The lowest of eight walls in an octagonal cabinet joins the cabinet to its plinth and carries the lamp's bracket, which is pushed down with 40 N when a lamp is plugged in. The neighbouring walls meet it at 135 degrees, with inner faces 162.5 mm and outer faces 171.5 mm from the cabinet's axis; the end panels' rims stand 134 mm apart, and a thin covering is drawn round the outside corners at an 8 mm radius. Measured from the middle of the front end (sideways, back), 4 mm countersunk screws go down into the plinth at (±36, 25) and (±20, 117) with their heads flush, pairs of 2 mm leads pass through at (±40, 45) and (8, 101), and 3.5 mm screws for the bracket enter from above at (±39, 107); 300 are needed a year.

The neighbours fix the thickness at 9 mm and the length at 134 mm. Plywood suits it: it stays flat and holds screws near its ends. The piece is sawn from a long strip with both edges bevelled at 22.5 degrees, which gives the 135 degree corners. The outer edges are eased, so that the covering can follow its 8 mm radius without a ridge.

All holes are drilled from the inside face. The four plinth holes are 4.5 mm, countersunk to 8 mm, so the heads lie flush and nothing stands up under the bracket. Three 6 mm holes pass the leads, two at a time. The bracket's two pilot holes are 2.5 mm and go right through, which is simpler than drilling to a depth in a 9 mm board. Black paint inside keeps down stray light.

CAD program (CadQuery, mm):

```python
"""Bottom wall, drawn standing on its front end: from the middle of the outer face's front edge, x runs to the right as seen from the cabinet's front, y down and z back.

The lists of holes count back from the front panel's outer face, which lies RIM ahead of this wall's front end.
"""

from math import cos, radians, tan
import cadquery as cq

SIDES = 8
CORNER = 360 / SIDES
MITRE = CORNER / 2
APOTHEM = 175
DEPTH = 140
RIM = 3  # the panels' rims are this thick and stand this far beyond the covering
WALL_T = 9
COVER_T = 0.5
CORNER_R = 8
SHELL = APOTHEM - RIM - COVER_T
INSIDE = SHELL - WALL_T
WALL_L = DEPTH - 2 * RIM
PLINTH_SCREWS = [(way * x, y) for x, y in ((36, 28), (20, 120)) for way in (-1, 1)]
PILOT_35 = 2.5
CLEAR_M4 = 4.5
SINK_4 = 8
POST_Y = 92
POST_DEEP = 30
POST_FOOT_L = 24
POST_SCREW_X = 39
POST_SCREWS = [(x, POST_Y + POST_DEEP - POST_FOOT_L / 2) for x in (-POST_SCREW_X, POST_SCREW_X)]
DUCT_W = 6
DUCT_Y = 48
DUCT_HOLES = [(-40, DUCT_Y), (40, DUCT_Y), (8, 104)]


def wall_section():
    """Bevelled for the mitres, with the outer edges eased under the covering's radius."""
    slope = tan(radians(MITRE))
    ease = CORNER_R * (1 - cos(radians(MITRE)))
    half = [(INSIDE * slope, -WALL_T), ((SHELL - ease) * slope, -ease), ((SHELL - CORNER_R) * slope, 0)]
    return half + [(-x, y) for x, y in reversed(half)]


inner_face = cq.Workplane("XZ", origin=(0, -WALL_T, -RIM))

wall = (
    cq.Workplane("XY")
    .polyline(wall_section())
    .close()
    .extrude(WALL_L)
    .copyWorkplane(inner_face)
    .pushPoints(PLINTH_SCREWS)
    .cskHole(CLEAR_M4, SINK_4, 90)
    .copyWorkplane(inner_face)
    .pushPoints(DUCT_HOLES)
    .hole(DUCT_W)
    .copyWorkplane(inner_face)
    .pushPoints(POST_SCREWS)
    .hole(PILOT_35)
)

result = wall
```
